This part closes a KF40 vacuum port and carries a hollow gas fitting at its centre. Heights are from the sealing face.

- Port, to ISO 2861: 55 mm outside, rim 3 mm thick, back sloping at 15°, and a recess 41.2 mm across and 2.5 mm deep for the centering ring.
- The clamp needs the sloping back free down to 44.5 mm diameter.
- Gas fitting: its spigot, 17.95 mm across, reaches from 6.9 mm down to 3.9 mm. Its 19 mm shoulder rests at 6.9 mm.
- The two are joined for good, gas-tight, with no crevice on either side.
- Loads: full vacuum, 5.2 bar gauge, and 74.5 N·m of twist from the fitting.
- Clean nitrogen and argon, up to 150 °C.
- 2,000 a year; forging tools don't pay.

The port fixes the outside, so the design work is at the centre, where the fitting must join without a crevice. That calls for a weld fused from both sides, and 316L welds well and stays clean in vacuum.

An 18 mm hole takes the spigot with 0.05 mm of play. From the recess floor a 90° countersink, 20.8 mm wide, runs in to the spigot's end and lets the torch reach the inner seam. On the back a rounded lip, 21.2 mm across and 1 mm high, seats the shoulder and melts into the outer bead. The 3 mm seam carries the twist at 74,500 / (2π × 9² × 3) = 49 MPa, against about 98 for annealed steel.

The back slopes on to a flat land 33.4 mm across, well inside the clamp's 44.5 mm.

It is turned from round bar. The sealing face is finished last, after welding, so that it is flat. Edges are broken by 0.2 mm.

CAD program (FreeCAD, mm):

```python
"""Flange."""

import math

import FreeCAD as App
import Part
from FreeCAD import Vector

FLANGE_D = 55
RIM_H = 3
BACK_ANGLE = 15
FLANGE_H = 5.9
RECESS_D, RECESS_DEPTH = 41.2, 2.5  # takes the centering ring
BEAD_D, BEAD_R = 21.2, 1  # turned as a lip, which the outside pass melts into the weld bead
SPIGOT_HOLE_D, SPIGOT_L = 18, 3  # the weld seam, countersunk from below so that it fuses right through
EDGE = 0.2  # broken edges


def slope(angle):
    return math.tan(math.radians(angle))


LAND_D = FLANGE_D - 2 * (FLANGE_H - RIM_H) / slope(BACK_ANGLE)
BEAD_TOP = FLANGE_H + BEAD_R
SPIGOT_END = BEAD_TOP - SPIGOT_L
WELD_PREP_D = SPIGOT_HOLE_D + 2 * (SPIGOT_END - RECESS_DEPTH)


def ring(part, d, z):
    """The round edge of diameter d at height z."""
    return [e for e in part.Edges if isinstance(e.Curve, Part.Circle)
            and abs(2 * e.Curve.Radius - d) + abs(e.Curve.Center.z - z) < 0.01]


outside = Part.makePolygon([
    Vector(RECESS_D / 2, 0, 0),
    Vector(FLANGE_D / 2, 0, 0),
    Vector(FLANGE_D / 2, 0, RIM_H),
    Vector(LAND_D / 2, 0, FLANGE_H),
    Vector(BEAD_D / 2, 0, FLANGE_H),
])
bead_center = Vector(BEAD_D / 2 - BEAD_R, 0, FLANGE_H)
bead = Part.Arc(
    Vector(BEAD_D / 2, 0, FLANGE_H),
    bead_center + Vector(math.sqrt(0.5), 0, math.sqrt(0.5)) * BEAD_R,
    Vector(BEAD_D / 2 - BEAD_R, 0, BEAD_TOP),
).toShape()
inside = Part.makePolygon([
    Vector(BEAD_D / 2 - BEAD_R, 0, BEAD_TOP),
    Vector(SPIGOT_HOLE_D / 2, 0, BEAD_TOP),
    Vector(SPIGOT_HOLE_D / 2, 0, SPIGOT_END),
    Vector(WELD_PREP_D / 2, 0, RECESS_DEPTH),
    Vector(RECESS_D / 2, 0, RECESS_DEPTH),
    Vector(RECESS_D / 2, 0, 0),
])
profile = Part.Face(Part.Wire(outside.Edges + [bead] + inside.Edges))
flange = profile.revolve(Vector(0, 0, 0), Vector(0, 0, 1), 360)

flange = flange.makeChamfer(
    EDGE,
    ring(flange, FLANGE_D, 0) + ring(flange, FLANGE_D, RIM_H) + ring(flange, RECESS_D, 0)
    + ring(flange, SPIGOT_HOLE_D, BEAD_TOP))

result = flange
Part.show(result)
```
